- Foot of a small robot arm; carries its first joint. Datum: bench face and vertical axis.
- Bench: 150 mm square plate, M6 threads on Ø110 at 0, 90, 180 and 270°, Ø6 pins on Ø110 at 135 and 315°. Bolts are tightened from above, on Ø12 washers.
- Joint, at height 80: Ø90 body, Ø63.95 spigot 3 long, eight M4 screws on Ø75.5 from 22.5°, reaching 7 mm in; Ø3 dowel at 11.25°, 5 mm in.
- Inside: a Ø57 cable coil; an M3 earth screw and an M2.5 screw under the top, on Ø72 at 45 and 270°.
- Supply socket: M20, 12 long, hexagon 23 across flats and 9 high, at 135°, height 34.
- Bottom cover: Ø100.6 × 1.5, four M3 screws on Ø92 from 22.5°, heads 1.65 high, clear of the bench.
- Peak load: 100 N m tilting, 100 N m twisting. Workshop splashes.
- 1,500 a year.

A hollow cone leads the load from the Ø90 joint to the wider bolt circle. At 1,500 a year a casting die pays, so I cast it in A356, heat treated to T6. The cavity widens from Ø80 under the top to Ø85 at the foot, so a plain steel core pulls out.

The foot is Ø128. Four vee pockets in the cone let a key reach the bolts from above; they lean 2° for the die and leave about 6 mm of wall behind them. Tilting puts about 100 / 0.11 = 0.9 kN on a bolt, and 18 mm of metal lies under each washer. Blends of R10 and R20 ease the cone into foot and neck.

The top is 8 mm thick, so the M4 screws have full thread for their 7 mm. A 3.5 mm recess takes the cover and its screw heads (3.2 mm together). The socket gets a flat Ø36 seat, which lets a socket wrench of about Ø32 onto its hexagon. A Ø27 seat clears only the hexagon's corners: below the 9 mm hexagon the cone then stands 11 mm above the seat, so no socket wrench gets on, and an open spanner from above grips less than 2 mm. The wider seat reaches down to height 16, which leaves 8 mm of metal above the pin hole.

The part in build123d (millimetres):

```python
"""Base."""

import math
from dataclasses import dataclass
from build123d import *

SHOULDER_HEIGHT = 140
LEAD = 0.5  # lead-in chamfer
EDGE = 0.3  # broken edge
CLEAR = {2.5: 2.9, 3: 3.4, 4: 4.5, 5: 5.5, 6: 6.6}
HEAD = {2.5: 4.5, 3: 5.5, 4: 7, 5: 8.5}  # ISO 4762
SINK = {2.5: 5.4, 3: 6, 4: 7.5}  # counterbores
DOWEL_D = 3
DOWEL_IN = 5
DOWEL_ANGLE = 11.25
SEAM = 0.5  # running gap between two links
PORT_SCREWS, PORT_START = 8, 22.5
PORT_FLOOR = 8
PORT_THREAD = 9.5
CAST_CORNER = 0.8
WEB = 7
RETAINER_T = 4
ROLLER_W = 10
CLAMP_T = 2
CLAMP_STEP = 3  # the inner clamp's boss in the bearing's bore
SHIM_T, NIP = 0.2, 0.08
PLATE_T = 3
CUP_FLOOR = 4
SEAL_RIB, SEAL_SINK = 1, 0.2  # the shaft seal stops on a rib before the front ball bearing, so far below the plate's face
CAM_HUB = 5
CLAMP_PLAY = 0.3
TUBE_BEARING_W, TUBE_BEARING_DROP, RING_LIP = 4, 0.7, 0.6  # the drop is below the board
HOLDER_WALL = 2
MOUNT_FLAT = 0.5
GATE_SINK = 0.5
BEND = 7.5
LEAN = 0.7


@dataclass(frozen=True)
class JointSize:
    """Diameters and lengths of one joint. Names in _z are measured from its output seam toward its cap."""
    name: str
    od: float
    front: float  # crossing of the axes to the output seam
    back: float  # ... to the cap
    port: float  # ... to the side port's face
    bore: float
    port_bore: float
    port_pcd: float
    port_m: float
    port_room: float
    flange_t: float
    roller_id: float  # crossed roller bearing
    roller_od: float
    gear: int  # frame size of the strain wave set
    spline_od: float  # rigid ring, bearing plate and stator alike
    spline_w: float
    spline_pcd: float
    spline_screws: int
    spline_sink: float  # of their heads in the bearing plate
    cup_l: float
    boss_d: float
    boss_t: float
    boss_bore: float
    boss_pcd: float
    boss_screws: int
    boss_m: float
    cup_room: float
    carrier_od: float
    carrier_pcd: float
    carrier_screw: float
    motor_screw: float
    journal: float
    ball_od: float
    ball_w: float
    clip_t: float  # snap ring, type SB
    clip_groove: float
    clip_land: float
    spring_free: float  # free height of the wave spring: 50 N on the motor's bearings when pressed to 1.6
    seal_od: float
    seal_w: float
    hub_d: float
    shaft_bore: float
    tube_od: float
    tube_id: float
    tube_bearing_od: float
    v_ring: float  # its section
    stack_z: float
    stack: float
    winding: float
    rim: float
    air_d: float
    rotor_bore: float
    overhang: float  # of the rotor, before the stack
    brake_od: float
    brake_l: float
    rise: float  # radius at which the leads climb past the board
    coil_entry: float  # radius by which the harness turns into its slack coil

    length = property(lambda j: j.front + j.back)
    flange_od = property(lambda j: j.od - 8)
    skirt = property(lambda j: j.flange_od + 1)
    cap_pcd = property(lambda j: j.od - 8)
    recess_d = property(lambda j: j.od - 3)
    brim_r = property(lambda j: j.recess_d / 2 - 0.2)
    gate_r = property(lambda j: j.brim_r - GATE_SINK)
    gasket_id = property(lambda j: j.cap_pcd - 10)
    land_d = property(lambda j: j.roller_id + 5)  # under the output seal's lip
    retainer_id = property(lambda j: j.roller_od - 10)
    neck_d = property(lambda j: j.journal - 1)  # motor shaft under cam and brake disc
    anvil_way = property(lambda j: j.seal_od - 2 * SEAL_RIB)  # through the bearing plate, to the front ball bearing's inner ring
    flats = property(lambda j: j.neck_d - 1.5)
    tip_d = property(lambda j: j.neck_d - 2)
    boss_screw = property(lambda j: 4 * j.boss_m)
    boss_hole = property(lambda j: j.boss_m + CLAMP_PLAY)
    brake_pcd = property(lambda j: j.brake_od - 6)
    board_od = property(lambda j: math.floor(j.carrier_od))
    pillar_pcd = property(lambda j: j.board_od - 7)
    pillar = property(lambda j: j.brake_l + 5)
    lead_r = property(lambda j: j.brake_od / 2 + 1)
    notch_r = property(lambda j: j.cap_pcd / 2 + 1.5)
    head_pocket = property(lambda j: HEAD[j.port_m] + 0.4)
    head_way = property(lambda j: SINK[j.port_m] + 1)
    grommet_d = property(lambda j: j.tube_id + 6)
    coil_r = property(lambda j: math.hypot(BEND - LEAN, j.coil_entry) + j.coil_entry)
    mount_r = property(lambda j: j.carrier_od / 2 - MOUNT_FLAT)
    mount_z = property(lambda j: j.front - round(j.coil_r))
    tube_bearing_id = property(lambda j: j.tube_od + 1)
    holder_r = property(lambda j: j.tube_bearing_od / 2 + HOLDER_WALL)
    board_hole = property(lambda j: j.tube_bearing_od + 2.4)
    inner_track = property(lambda j: j.tube_bearing_od / 2 + 4.5)
    outer_track = property(lambda j: j.inner_track + 6)
    retainer_z = property(lambda j: j.flange_t + SEAM)
    roller_z = property(lambda j: j.retainer_z + RETAINER_T)
    carrier_z = property(lambda j: j.roller_z + WEB)
    clamp_z = property(lambda j: j.roller_z + ROLLER_W + SHIM_T - NIP)
    shim_z = property(lambda j: j.roller_z + ROLLER_W - NIP / 2)
    hub_z = property(lambda j: j.clamp_z - CLAMP_STEP)
    boss_z = property(lambda j: j.clamp_z + CLAMP_T)
    washer_z = property(lambda j: j.boss_z + j.boss_t)
    pocket_z = property(lambda j: j.retainer_z + SEAM + j.carrier_screw)
    spline_z = property(lambda j: j.boss_z + j.cup_l)
    shaft_z = property(lambda j: j.spline_z - CAM_HUB)
    plate_z = property(lambda j: j.spline_z + j.spline_w)
    cup_z = property(lambda j: j.plate_z + PLATE_T / 2)
    seal_z = property(lambda j: j.plate_z + SEAL_SINK + j.seal_w)
    ball_z = property(lambda j: j.seal_z + SEAL_RIB)
    clip_z = property(lambda j: j.ball_z + j.ball_w)
    plate_top_z = property(lambda j: j.clip_z + j.clip_t + j.clip_land)
    rear_z = property(lambda j: j.stack_z + j.stack + j.winding + 1)
    brake_z = property(lambda j: j.rear_z + CUP_FLOOR)
    disc_z = property(lambda j: j.brake_z + j.brake_l - 3.4)
    encoder_z = property(lambda j: j.brake_z + j.brake_l - 1)
    board_z = property(lambda j: j.brake_z + j.pillar)
    tube_bearing_z = property(lambda j: j.board_z - TUBE_BEARING_DROP)
    tube_end_z = property(lambda j: j.tube_bearing_z + TUBE_BEARING_W - RING_LIP)


LARGE = JointSize(
    "Large", od=90, front=60, back=51, port=53,
    bore=82, port_bore=64, port_pcd=75.5, port_m=4, port_room=80, flange_t=7, roller_id=40, roller_od=65,
    gear=20, spline_od=70, spline_w=7.5, spline_pcd=62, spline_screws=12, spline_sink=1.5, cup_l=21.3,
    boss_d=32, boss_t=4, boss_bore=16, boss_pcd=24, boss_screws=8, boss_m=5, v_ring=3,
    cup_room=53, carrier_od=81.7, carrier_pcd=75.5, carrier_screw=30, motor_screw=40,
    journal=20, ball_od=32, ball_w=7, seal_od=28, seal_w=4, hub_d=37, shaft_bore=15, tube_od=14, tube_id=12, tube_bearing_od=21,
    clip_t=1.2, clip_groove=32.8, clip_land=2, spring_free=3, coil_entry=11,
    stack_z=63, stack=13, winding=5, rim=2, air_d=51, rotor_bore=40, overhang=2, brake_od=62, brake_l=13, rise=36)
SHORT_THREAD = 7
FOOT_D, FOOT_H, CONE_TOP = 128, 15, 67
FOOT_BLEND, NECK_BLEND = 10, 20
BASE_H = SHOULDER_HEIGHT - LARGE.front
VEE_FLOOR, VEE_ROOT, VEE_R, VEE_ANGLE, VEE_DRAFT = 19, 48, 6, 52, 2  # bolt pockets; the angle is half the vee's, and they lean for the die
FOOT_PCD, FOOT_BOLTS, BOLT_SPOT, BOLT_SPOT_DEPTH = 110, 4, 13, 1  # four M6 on ISO 7089 washers
FOOT_PIN, FOOT_PIN_DEPTH, FOOT_PIN_ANGLE = 6, 8, 135
BASE_MOUTH = 85
COVER_D = 101
COVER_RECESS = 3.5
COVER_PCD = 92
COVER_SCREWS = 4
COVER_START = 22.5
INLET_ANGLE = 135
INLET_Z = 34
INLET_SEAT = 51
INLET_SPOT = 36  # lets a socket wrench onto the supply socket's hexagon
INLET_M = 20
EARTH_PCD = 72
EARTH_ANGLE = 45
BASE_TIE_ANGLE = 270
UP = (Align.CENTER, Align.CENTER, Align.MIN)


def chamfered(points):
    """Corners (r, z) of an outline; a third number breaks that corner by so much."""
    out = []
    for k, (r, z, *size) in enumerate(points):
        for other in (points[k - 1], points[(k + 1) % len(points)]) if size else ():
            share = size[0] / math.dist((r, z), other[:2])
            out.append((r + (other[0] - r) * share, z + (other[1] - z) * share))
        if not size:
            out.append((r, z))
    return out


def half_section(points):
    """The sketch that is revolved about z."""
    with BuildSketch(Plane.XZ) as section:
        with BuildLine():
            Polyline(*chamfered(points), close=True)
        make_face()
    return section.sketch


def circle_of(pcd, count, start=0, z=0):
    """Points spaced evenly on a circle."""
    turns = [math.radians(start + 360 * k / count) for k in range(count)]
    return [(pcd / 2 * math.cos(a), pcd / 2 * math.sin(a), z) for a in turns]


def radial(radius, angle, z):
    """The plane that looks outward from the z axis; its x runs along z."""
    way = Vector(1, 0, 0).rotate(Axis.Z, angle)
    return Plane(way * radius + Vector(0, 0, z), (0, 0, 1), way)


def bolt_pocket():
    """One vee in the base's cone, open toward +x."""
    apex = VEE_ROOT + VEE_R - VEE_R / math.sin(math.radians(VEE_ANGLE))
    reach = FOOT_D / 2 + 4
    half = (reach - apex) * math.tan(math.radians(VEE_ANGLE))
    with BuildPart() as pocket:
        with BuildSketch(Plane.XY.offset(VEE_FLOOR)) as vee:
            Polygon((apex, 0), (reach, -half), (reach, half), align=None)
            fillet(vee.vertices().sort_by(Axis.X)[0], VEE_R)
        extrude(amount=CONE_TOP - VEE_FLOOR, dir=Vector(0, 0, 1).rotate(Axis.Y, -VEE_DRAFT))
    return pocket.part


def base_outline():
    j, floor = LARGE, BASE_H - PORT_FLOOR
    return [(BASE_MOUTH / 2, COVER_RECESS), (COVER_D / 2, COVER_RECESS), (COVER_D / 2, 0, LEAD), (FOOT_D / 2, 0, LEAD),
            (FOOT_D / 2, FOOT_H), (j.od / 2, CONE_TOP), (j.od / 2, BASE_H, EDGE), (j.port_bore / 2, BASE_H, LEAD),
            (j.port_bore / 2, floor), (j.port_room / 2, floor, CAST_CORNER)]


j, pocket = LARGE, bolt_pocket()
with BuildPart() as base:
    revolve(half_section(base_outline()), Axis.Z)
    for z, blend in ((FOOT_H, FOOT_BLEND), (CONE_TOP, NECK_BLEND)):
        fillet(base.edges().filter_by(GeomType.CIRCLE).filter_by_position(Axis.Z, z - 0.1, z + 0.1), blend)
    with PolarLocations(0, FOOT_BOLTS):
        add(pocket, mode=Mode.SUBTRACT)
    with Locations(*circle_of(FOOT_PCD, FOOT_BOLTS)):
        Hole(CLEAR[6] / 2, VEE_FLOOR)
    with Locations(*circle_of(FOOT_PCD, FOOT_BOLTS, 0, VEE_FLOOR)):
        Hole(BOLT_SPOT / 2, BOLT_SPOT_DEPTH)
    with Locations(*circle_of(FOOT_PCD, 2, FOOT_PIN_ANGLE)):
        Hole(FOOT_PIN / 2, FOOT_PIN_DEPTH)
    with Locations(*circle_of(COVER_PCD, COVER_SCREWS, COVER_START, COVER_RECESS)):
        Hole(3 / 2, SHORT_THREAD)
    with Locations(*circle_of(j.port_pcd, PORT_SCREWS, PORT_START, BASE_H)):
        Hole(j.port_m / 2, PORT_THREAD)
    with Locations(*circle_of(j.port_pcd, 1, DOWEL_ANGLE, BASE_H)):
        Hole(DOWEL_D / 2, DOWEL_IN)
    with Locations(*circle_of(EARTH_PCD, 1, EARTH_ANGLE, BASE_H)):
        Hole(3 / 2, PORT_FLOOR)
    with Locations(*circle_of(EARTH_PCD, 1, BASE_TIE_ANGLE, BASE_H)):
        Hole(2.5 / 2, PORT_FLOOR)
    with Locations(radial(INLET_SEAT, INLET_ANGLE, INLET_Z)):
        Cylinder(INLET_SPOT / 2, 15, align=UP, mode=Mode.SUBTRACT)
        Hole(INLET_M / 2, 15)

result = base.part
```
